- Rear cover of a warehouse robot's body; it comes off aft for battery service.
- Datum: floor, midway between the drive wheels; x sideways, y aft, z up, in mm.
- Front cover: meets it at y 0, outer faces at x ±280, lower edge at z 44.
- Threads, all M4 and facing sideways, at x ±278.5: y 25 and 80 at z 366; y 60 at z 116.
- Deck edge, which may back the cover: corners (±278, 128), (±253, 229), (±204, 280). Its top is at z 393, falling 17° aft of y 128.
- On a panel at y 259: a 48 mm switch at (156, z 160) and a 30 mm charging socket at (156, z 215), both used from outside; a 50 mm fan at (−154, z 190) needs air in, and warm air must leave above.
- Corner bumpers: 12 mm plugs pass through at (±261, 204, z 170).
- Load: 250 N hand push. 200 a year.

The cover must slide off aft, so it is one U-shaped wall with all six screws in its sides. I use 1.5 mm 5052-H32, laser-cut and bent. Six creases make seven flat facets, which need no rolling and stiffen the sheet.

The facets follow the deck's outline with 0.7 mm between sheet and deck edge. A hand push closes that gap and the deck then backs the wall, so the sheet can stay thin. The top edge follows the deck's slope, from 393 mm down to about 346 mm at the tail.

One window of 64 × 112 mm serves both switch and socket, with 8 mm beside the switch. Seven slots, each 52 × 5 mm, face the fan, and nine more at about 300 to 318 mm let warm air out. The bumper holes are 12.5 mm. Free edges are broken by 0.3 mm, since hands lift the cover here.

The model, in CadQuery:

```python
"""Rear shell."""

import math
import cadquery as cq

EDGE_BREAK = 0.3  # on the cut edges of large panels that a hand meets; small ones are tumbled
HALF_W = 280
TAIL_Y = 282
WAIST_Y = 128
SEAM = 0.25
BAND_Z = 44
DECK_Z = 393
SHELL_T = 1.5
BEND_R = 1.5
REAR_PLAN = [(205, TAIL_Y), (255, 230), (HALF_W, WAIST_Y), (HALF_W, SEAM)]
SIDE_SCREW_Y, LOW_SCREW_Y = (25, 80), 60
DECK_SLOPE = 17
BUMPER_Z = 170
BUMPER_STUB_D = 12
BUMPER_STUB_AT = 26
BASE_Z, BASE_T = 100, 6
BASE_TOP = BASE_Z + BASE_T
TUBE = 20
FRAME_TOP = 362
PAD_T = 8
BOSS_Z = BASE_TOP + TUBE / 2
SWITCH_X = 156
FAN_X = -154
FAN_Z = 190


def deck_z(y):
    """The height of the shell's top edge, which slopes down from the waist to the tail."""
    return DECK_Z - max(0, y - WAIST_Y) * math.tan(math.radians(DECK_SLOPE))


def facet(a, b):
    """The outer face of the panel from a to b: x along it from its middle, y up from z = 0, normal inward."""
    (ax, ay), (bx, by) = a, b
    return cq.Plane(
        origin=((ax + bx) / 2, (ay + by) / 2, 0),
        xDir=(bx - ax, by - ay, 0),
        normal=(by - ay, ax - bx, 0),
    )


def windows(points, w, h, r):
    return cq.Workplane("XY").pushPoints(points).rect(w, h).extrude(SHELL_T).edges("|Z").fillet(r)


def panel(a, b, back_a, back_b, openings=(), holes=(), d=0):
    """A flat panel between its bends, its free edges broken on both faces; round holes stay as cut."""
    plane = facet(a, b)
    half = math.dist(a, b) / 2
    x0, x1 = back_a - half, half - back_b
    top0, top1 = (deck_z(plane.toWorldCoords((x, 0)).y) for x in (x0, x1))
    blank = (
        cq.Workplane("XY")
        .polyline([(x0, BAND_Z), (x1, BAND_Z), (x1, top1), (x0, top0)])
        .close()
        .extrude(SHELL_T)
    )
    for opening in openings:
        blank = blank.cut(opening)
    folds = [x for x, back in ((x0, back_a), (x1, back_b)) if back]
    blank = (
        blank.faces("|Z")
        .edges()
        .filter(lambda e: all(abs(e.Center().x - x) > 1e-3 for x in folds))
        .chamfer(EDGE_BREAK)
    )
    if holes:
        blank = blank.cut(cq.Workplane("XY").pushPoints(holes).circle(d / 2).extrude(SHELL_T))
    return cq.Workplane(obj=blank.val().moved(cq.Location(plane)))


def knee(a, b, c, turn, back):
    """The bend at b between the panels a-b and b-c."""
    top = deck_z(b[1] - back * (b[1] - a[1]) / math.dist(a, b))
    plane = facet(b, c)
    end = plane.toWorldCoords((back - math.dist(b, c) / 2, 0))
    axis_x = BEND_R + SHELL_T
    return (
        cq.Workplane(cq.Plane(origin=end, xDir=plane.zDir, normal=plane.xDir * -1))
        .polyline([(0, BAND_Z), (SHELL_T, BAND_Z), (SHELL_T, top), (0, top)])
        .close()
        .revolve(math.degrees(turn), (axis_x, 0), (axis_x, 1))
    )


# From the tail's left corner round to the seam on the right
plan = [(-REAR_PLAN[0][0], TAIL_Y), *REAR_PLAN]
headings = [math.atan2(q[1] - p[1], q[0] - p[0]) for p, q in zip(plan, plan[1:])]
turns = [h - k for h, k in zip(headings, headings[1:])]
backs = [(BEND_R + SHELL_T) * math.tan(turn / 2) for turn in turns]

tail = panel(
    plan[0], plan[1], backs[0], backs[0],
    openings=[
        windows([(SWITCH_X, 184)], 64, 112, 8),  # for main switch and charging socket
        windows([(FAN_X, FAN_Z + 9 * k) for k in range(-3, 4)], 52, 5, 2),  # air inlet
        windows([(62 * i, 300 + 9 * k) for i in (-1, 0, 1) for k in range(3)], 52, 5, 2),  # air outlet
    ],
)
corner = panel(plan[1], plan[2], backs[0], backs[1])
flank = panel(
    plan[2], plan[3], backs[1], backs[2],
    holes=[(-BUMPER_STUB_AT, BUMPER_Z)], d=BUMPER_STUB_D + 0.5,
)
side_mid = (WAIST_Y + SEAM) / 2
side = panel(
    plan[3], plan[4], backs[2], 0,
    holes=[(side_mid - y, FRAME_TOP + PAD_T / 2) for y in SIDE_SCREW_Y] + [(side_mid - LOW_SCREW_Y, BOSS_Z)], d=5,
)
knees = [knee(*plan[i:i + 3], turns[i], backs[i]) for i in range(3)]

wing = (
    knees[0]
    .union(corner, tol=1e-4)
    .union(knees[1], tol=1e-4)
    .union(flank, tol=1e-4)
    .union(knees[2], tol=1e-4)
    .union(side, tol=1e-4)
)

result = tail.union(wing, tol=1e-4).union(wing.mirror("YZ"), tol=1e-4)
```
